Two of these, side by side, make the hand lever that clamps a mill's screen carriage. 160 a year.

Datum: the pivot, a 16 mm shoulder screw. With the lever shut, u points outward, 41° below level; v is square to it, upward.

- Carriage rod, 20 mm, at (185, 12): ends the closing swing.
- Sprung shoe through both sides: face at u 263.5, 11.5 deep, v −31 to 32. It slides 3 mm toward the pivot, 0.5 back.
- Spring bar, 10 x 60 mm, from u 361.5, centred on v 12.
- Tie rod, 20 mm, at (125, 40).
- A 20 mm handle rod beyond the bar.

The springs pull each side with 725 N between pivot and bar, along v 12. With the carriage down, the lever may sink only 3° past shut, or it meets the hammers. An upright plate face stands 45 mm inboard of the pivot, usable from 40 to 80 mm below it.

Everything this arm does lies in one plane, so it is a flat outline in 10 mm S355, laser-cut, with the pivot hole drilled.

The main band is 36 mm wide, from v 22 to 58. Its straight lower edge lands on the carriage rod. The springs' line passes 12 mm beyond the pivot, so they press the arm onto the rod with 725 x 12 / 185 = 47 N and keep the lever shut.

Further out the band deepens into a head with two windows. The shoe slides in the first with 0.4 mm of play above and below; the second fits round the spring bar. Beside the shoe's window 26 and 11 mm of plate remain, and the springs' pull alone averages about 2 MPa there.

A rounded spur on the pivot eye meets the upright plate after 3 degrees of sinking. The handle rod sits at u 440, 1.7 times as far out as the shoe's face, where the lever clamps.

The part in CadQuery (millimetres):

```python
"""Lock arm. It turns about the origin; its straight edge comes to rest on the carriage's top rod. The shoe slides in its first window, the bar is welded in the second."""

from math import acos, asin, atan2, cos, degrees, dist, radians, sin
import cadquery as cq

DECK_Z = 440
MOTOR_H = 368
RISER = 127
SHIM = (100, 120, 2)
SHAFT_Z = DECK_Z + RISER + SHIM[2] + MOTOR_H
PLATE_T = 10
THROAT_Y = 150
PIVOT_LUG_HOLE = 55
CRADLE_T = 10
ROD_D = 20
LOCK_ROLLER_R = 655
LOCK_ROLLER_ANGLE = 38
EYE_R = 25
EYE_HOLE = 16.5
LOCK_PIVOT = (-THROAT_Y - PLATE_T - PIVOT_LUG_HOLE, 1600)
LOCK_OVER_CENTRE = 12
LOCK_ARM_W = 36
LOCK_ARM_MID = LOCK_OVER_CENTRE + (ROD_D + LOCK_ARM_W) / 2
LOCK_TIE = (125, LOCK_ARM_MID)
LOCK_HANDLE = (440, LOCK_ARM_MID)
LOCK_HEAD, LOCK_HEAD_V = (-45, -20, 22, 50), (-46, -32)  # an arm's head: its corners from the shoe and from the bar; its lower edge at each
HEEL_Z, HEEL_DROP, SPUR_R = 1528, 3, 10  # with the carriage down, the arm sinks by so many degrees, until its spur lies on the upright plate
SHOE_T = 8
SHOE_FLAT = (-6, 32)
SHOE_LIP = 25
SHOE_RAMP = 8
SHOE_TRAVEL = 3
SHOE_PLAY = 0.4
LOCK_BAR = (10, 60)
SPRING_L = 90
GUIDE_ROLLER_D = 50


def sind(a):
    return sin(radians(a))


def cosd(a):
    return cos(radians(a))


def turned(point, angle, about=(0, 0)):
    u, v = point[0] - about[0], point[1] - about[1]
    return about[0] + u * cosd(angle) - v * sind(angle), about[1] + u * sind(angle) + v * cosd(angle)


def radial(r, angle, z=0):
    """(y, z) at an angle from the top toward the front, about a centre at height z."""
    return -r * sind(angle), z + r * cosd(angle)


def bearing_to(a, b):
    return degrees(atan2(b[1] - a[1], b[0] - a[0]))


def touching(point, centre, r, side):
    """Where a line from the point touches a circle; side 1 leaves the circle on its left."""
    angle = bearing_to(centre, point) + side * degrees(acos(r / dist(point, centre)))
    return centre[0] + r * cosd(angle), centre[1] + r * sind(angle)


def either(size):
    return -size, size


def eye(centre, r, first, last):
    """A round eye that runs out in straight flanks to two points."""
    return (
        cq.Workplane("XY")
        .polyline([first, touching(first, centre, r, 1), touching(last, centre, r, -1), last])
        .close()
        .extrude(CRADLE_T / 2, both=True)
        .union(cq.Workplane("XY").moveTo(*centre).circle(r).extrude(CRADLE_T / 2, both=True))
    )


def in_lock(at, swing=0):
    """The point (u, v) of the arm that lies at (y, z) in the mill, when the arm is lifted by an angle."""
    y, z = turned(at, swing - LOCK_ANGLE, LOCK_PIVOT)
    return y - LOCK_PIVOT[0], LOCK_PIVOT[1] - z


LOCK_ROLLER_AT = radial(LOCK_ROLLER_R, LOCK_ROLLER_ANGLE, SHAFT_Z)
LOCK_ANGLE = bearing_to(LOCK_PIVOT, LOCK_ROLLER_AT) + degrees(asin(LOCK_OVER_CENTRE / dist(LOCK_PIVOT, LOCK_ROLLER_AT)))
SHOE_FACE = in_lock(LOCK_ROLLER_AT)[0] + GUIDE_ROLLER_D / 2
SHOE_PATH = [(0, SHOE_FLAT[1]), (0, SHOE_FLAT[0]), (SHOE_LIP * sind(SHOE_RAMP), SHOE_FLAT[0] - SHOE_LIP * cosd(SHOE_RAMP))]  # its face
LOCK_BAR_FACE = SHOE_FACE + SHOE_T + SPRING_L


def spur(y, z, swing):
    """The spur of the arm's eye, which meets the upright face at (y, z) after that swing."""
    tip = in_lock((y - SPUR_R, z), swing)
    return eye(tip, SPUR_R, *[turned((EYE_R - 2, 0), bearing_to((0, 0), tip) + a) for a in either(90)])


def heeled_eye():
    """The pivot eye with its spur, which keeps the arm from falling among the hammers."""
    boss = cq.Workplane("XY").circle(EYE_R).extrude(CRADLE_T / 2, both=True)
    return boss.union(spur(-THROAT_Y - 2 * PLATE_T, HEEL_Z, -HEEL_DROP))


rest, top = [LOCK_ARM_MID + v for v in either(LOCK_ARM_W / 2)]
back, belly = (LOCK_TIE[0], top), (LOCK_TIE[0], rest)
head = zip((SHOE_FACE, SHOE_FACE, LOCK_BAR_FACE, LOCK_BAR_FACE), LOCK_HEAD, (rest, *LOCK_HEAD_V, rest))
lip_u, lip_v = SHOE_PATH[-1]

# the arm, with the corners of its head rounded
arm = (
    cq.Workplane("XY")
    .polyline([
        touching(belly, (0, 0), EYE_R, -1),
        belly,
        *[(start + u, v) for start, u, v in head],
        (LOCK_HANDLE[0], rest),
        (LOCK_HANDLE[0], top),
        back,
        touching(back, (0, 0), EYE_R, 1),
    ])
    .close()
    .extrude(CRADLE_T / 2, both=True)
    .edges("|Z")
    .edges(cq.selectors.BoxSelector((LOCK_TIE[0] + 5, -100, -CRADLE_T), (LOCK_HANDLE[0] - 5, 100, CRADLE_T)))
    .fillet(10)
)
arm = arm.union(heeled_eye()).union(
    cq.Workplane("XY").pushPoints([LOCK_TIE, LOCK_HANDLE]).circle(LOCK_ARM_W / 2 + 3).extrude(CRADLE_T / 2, both=True)
)

# holes for the pivot, the tie and the handle
arm = arm.cut(cq.Workplane("XY").circle(EYE_HOLE / 2).extrude(CRADLE_T, both=True))
arm = arm.cut(
    cq.Workplane("XY").pushPoints([LOCK_TIE, LOCK_HANDLE]).circle((ROD_D + 0.4) / 2).extrude(CRADLE_T, both=True)
)

# windows for the shoe and the bar
shoe_window = (
    cq.Workplane("XY")
    .box(
        lip_u + SHOE_T + 3 + SHOE_TRAVEL + 2,
        SHOE_FLAT[1] - lip_v + 2 * SHOE_PLAY,
        2 * CRADLE_T,
        centered=(False, False, True),
    )
    .translate((SHOE_FACE - SHOE_TRAVEL - 2, lip_v - SHOE_PLAY, 0))
)
bar_window = (
    cq.Workplane("XY")
    .box(LOCK_BAR[0] + 0.4, LOCK_BAR[1] + 0.4, 2 * CRADLE_T)
    .translate((LOCK_BAR_FACE + LOCK_BAR[0] / 2, LOCK_OVER_CENTRE, 0))
)
arm = arm.cut(shoe_window).cut(bar_window)

result = arm
```
